Four lines of 7 to 10 mm run along the top of a robot's steel forearm in a bundle about 21 mm across, and three guides must hold them down as the arm swings. Cable ties on both sides of each guide must stop the bundle from sliding. A cable should be drawn out with its plug on, and the largest plug is 25 mm across. Measured from the centreline of the run, the flat of the arm's top ends after 28 mm on one side, where the tube's corner begins, and after 98 mm on the other. The guides stay on the arm for good and are painted with it. That makes 360 a year.

I bend a hoop from S235 flat bar, 19 by 3 mm, and weld it to the arm: three bends, no screws to shake loose.

Inside it is 49 mm wide and 29.5 mm high. A 25 mm plug passes beside the other lines, so a cable can be changed without cutting its end off.

The same opening lets the ties through: drawn tight round the 21 mm bundle, a tie 3 mm thick is only about 27 mm across. Ties round the bundle alone therefore don't stop it from sliding. So I ask the harness's designer to loop each tie round a leg of the hoop as well: over the bundle on one side of the hoop, round the back of the leg, and under the bundle on the other side. The second tie crosses the first. Held by the leg, neither can follow the bundle through. The way round is at most 66 mm for the bundle and 44 mm for the leg, 110 mm in all, so a 200 mm tie is long enough; it is cut when a cable is changed.

The two legs differ because the flat does. On the narrow side the leg's outer face lies 27.5 mm from the centreline, just short of the tube's corner. There is no room for a foot, so the leg's end stands on the wall and is welded there. On the wide side the bar turns outward into a foot that ends 54 mm from the centreline. It lies flat and sets the hoop upright for welding.

The bends have a 4.5 mm inner radius, one and a half times the thickness, which mild steel takes without cracking.

CAD program (CadQuery, mm):

```python
"""Cable saddle."""

import cadquery as cq

SADDLE_STRIP, SADDLE_SPAN, SADDLE_HIGH, SADDLE_FOOT, SADDLE_BEND = (3, 19.05), 52, 31, 28, 6

thick, wide = SADDLE_STRIP
half = SADDLE_SPAN / 2

# The cable ties are looped round a leg too, as the hoop would let them through
path = (
    cq.Workplane("YZ")
    .moveTo(half, 0)
    .lineTo(half, SADDLE_HIGH - SADDLE_BEND)
    .tangentArcPoint((-SADDLE_BEND, SADDLE_BEND))
    .lineTo(-half + SADDLE_BEND, SADDLE_HIGH)
    .tangentArcPoint((-SADDLE_BEND, -SADDLE_BEND))
    .lineTo(-half, thick / 2 + SADDLE_BEND)
    .tangentArcPoint((-SADDLE_BEND, -SADDLE_BEND))
    .lineTo(-half - SADDLE_FOOT, thick / 2)
)

result = cq.Workplane("XY", origin=(0, half, 0)).rect(wide, thick).sweep(path)
```
